This part closes the upper end of a telephone receiver's hollow handle and carries the cord's two terminals.

Datum: the handle's end face.
- Handle: moulded, 35 mm outside; the bore is 30 mm at the mouth and narrows to 29.6 mm at 5.5 mm depth. A rib of about 1.4 mm radius runs down the bore's wall from 0.3 mm depth, to stop this part from turning.
- Terminals: two metal posts with 9 mm feet and M3 studs, 21 mm apart across the centre, on a line 74 degrees from the rib. Inside, each has a 7 mm washer and a nut.
- Centre: an M3 screw with a 7 mm washer pulls this part onto the handle. It threads into a magnet block whose face is 6 mm below the datum and must not be touched. At 0.1 Nm it pulls about 170 N.
- The terminals can carry 100 V.
- Hands touch it daily. 800 a year.

It must insulate and stand daily handling, so it is compression-moulded in bakelite. That is brittle, and the centre screw pulls it across an open bore, so the middle needs depth.

The flange is 35 mm across and 1.5 mm thick, flush with the handle. A 29.4 mm spigot goes 2.5 mm into the mouth, with about 0.2 mm a side to spare at its end. Under the centre a conical hub adds another 2.5 mm, so 6 mm of material lies under the screw's washer. The hub is 13 mm across at its root, which leaves 0.5 mm to each terminal's washer, and ends 1 mm short of the magnet block. The screw therefore always draws the disc onto the handle.

A round notch of 3.1 mm in the spigot fits over the rib. The three holes are 3.2 mm, and a 7.2 mm seat, 0.5 mm deep, sinks the centre screw's washer.

CAD program (OpenSCAD, mm):

```openscad
// End disc.

$fn = 96;
eps = 0.01;

washer_t = 0.5;
disc_d = 35;
disc_t = 1.5;
disc_spigot = [29.4, 2.5];
disc_hole = 3.2;
disc_seat = 7.2;
disc_hub = [[3.5, -5], [6.5, -disc_spigot[1]]];  // bears the tail screw's pull, between the posts' washers
key_at = [15, 0];
key_r = 1.4;

module body() {
    rotate_extrude()
        polygon([
            [0, disc_hub[0][1]],
            disc_hub[0],
            disc_hub[1],
            [disc_spigot[0] / 2, -disc_spigot[1]],
            [disc_spigot[0] / 2, 0],
            [disc_d / 2, 0],
            [disc_d / 2, disc_t],
            [0, disc_t]
        ]);
}

module key() {
    translate(key_at)
        mirror([0, 0, 1])
            cylinder(r = key_r + 0.15, h = disc_spigot[1] + eps);
}

module hole() {
    translate([0, 0, disc_hub[0][1] - eps])
        cylinder(d = disc_hole, h = disc_t - disc_hub[0][1] + 2 * eps);
}

module disc() {
    difference() {
        body();
        key();

        // terminal posts, and the tail screw with its washer's seat
        for (a = [-74, 106])
            rotate(a)
                translate([10.5, 0])
                    hole();
        hole();
        translate([0, 0, disc_t - washer_t])
            cylinder(d = disc_seat, h = washer_t + eps);
    }
}

disc();
```
